A pneumatic muscle lies in a carbon tube and pulls against the tube's end through a ring-shaped load cell. The cap passes that pull into the tube. Sizes in mm from the tube's end face, z outward.
- Tube: 48 outside, 47 bore. A 3.4 hole in its wall at z = −5 takes an M3 screw that keeps the cap in.
- Load cell: 44 across, with a rim 4.5 high that bears between diameters 40 and 44. It is glued in place, and nothing may touch it inside 40.
- The muscle's hexagon, 27 across flats, stands inside the cap.
- Pull: 1,240 N in use and 1,500 N at full pressure, toward −z.
- It is worn on the leg, so each gram counts; indoors, with sweat.
- Twenty a year.

The pull goes from the cell's rim to the end of the tube, and a simple turned ring does that. I choose 6061-T6, anodised against sweat.

A flange 3 mm thick sits on the tube's end. At 1,500 N it presses on 75 mm² of carbon with 20 MPa. The cell lies in a seat 44.1 across and 4.5 deep, its rim flush with the outer face. The ledge under it is 1.5 mm thick at its thinnest, and sees 1,500 N / 208 mm² = 7 MPa in shear.

The bore is 40, so only the cell's rim touches and the muscle's hexagon has room. A spigot 46.8 across and 7.5 long centres the cap, with 0.1 mm a side.

The spigot's inner 4.5 mm does nothing but hold the M3 thread and steady the cap, so it is milled down to three lands. That saves about 4 g. One land carries the thread.

The part in CadQuery (millimetres):

```python
"""End cap."""

import math

import cadquery as cq

GLUE_GAP = 0.1
TUBE_D = 48
TUBE_BORE = 47
CAP_FLANGE = 3
CAP_SPIGOT, CAP_LANDS, CAP_SEAT, CAP_SEAT_D, CAP_BORE = 7.5, 4.5, 4.5, 44.1, 40
CAP_SCREW_DROP = 5
CAP_CHAMFER = 0.5
CAP_GAP_W, CAP_GAP_ARC, CAP_GAP_ANGLES = 6, 76, (60, 180, 300)  # its spigot is cut down to three lands
M3 = 3


def polar(r, angle):
    return r * math.cos(math.radians(angle)), r * math.sin(math.radians(angle))


SPIGOT_D = TUBE_BORE - 2 * GLUE_GAP

cap = (
    cq.Workplane("XY")
    .circle(TUBE_D / 2)
    .extrude(CAP_FLANGE)
    .union(cq.Workplane("XY").circle(SPIGOT_D / 2).extrude(-CAP_SPIGOT))
    .faces("<Z or >Z")
    .edges()
    .chamfer(CAP_CHAMFER)
    .faces(">Z")
    .workplane(origin=(0, 0, CAP_FLANGE))
    .cboreHole(CAP_BORE, CAP_SEAT_D, CAP_SEAT)
    .faces(">Z")
    .edges(cq.selectors.RadiusNthSelector(0))
    .chamfer(CAP_CHAMFER)
)

gap_r = (SPIGOT_D + CAP_BORE) / 4
inner, outer = gap_r - CAP_GAP_W / 2, gap_r + CAP_GAP_W / 2
half = CAP_GAP_ARC / 2
gap = (
    cq.Workplane("XY", origin=(0, 0, -CAP_SPIGOT))
    .moveTo(*polar(inner, -half))
    .threePointArc((inner, 0), polar(inner, half))
    .tangentArcPoint(polar(outer, half), relative=False)
    .threePointArc((outer, 0), polar(outer, -half))
    .tangentArcPoint(polar(inner, -half), relative=False)
    .close()
    .extrude(CAP_LANDS)
)
for middle in CAP_GAP_ANGLES:
    cap = cap.cut(gap.rotate((0, 0, 0), (0, 0, 1), middle))

screw = (
    cq.Workplane("YZ", origin=(SPIGOT_D / 2, 0, -CAP_SCREW_DROP))
    .circle(M3 / 2)
    .extrude(-(SPIGOT_D - CAP_BORE))
)

result = cap.cut(screw)
```
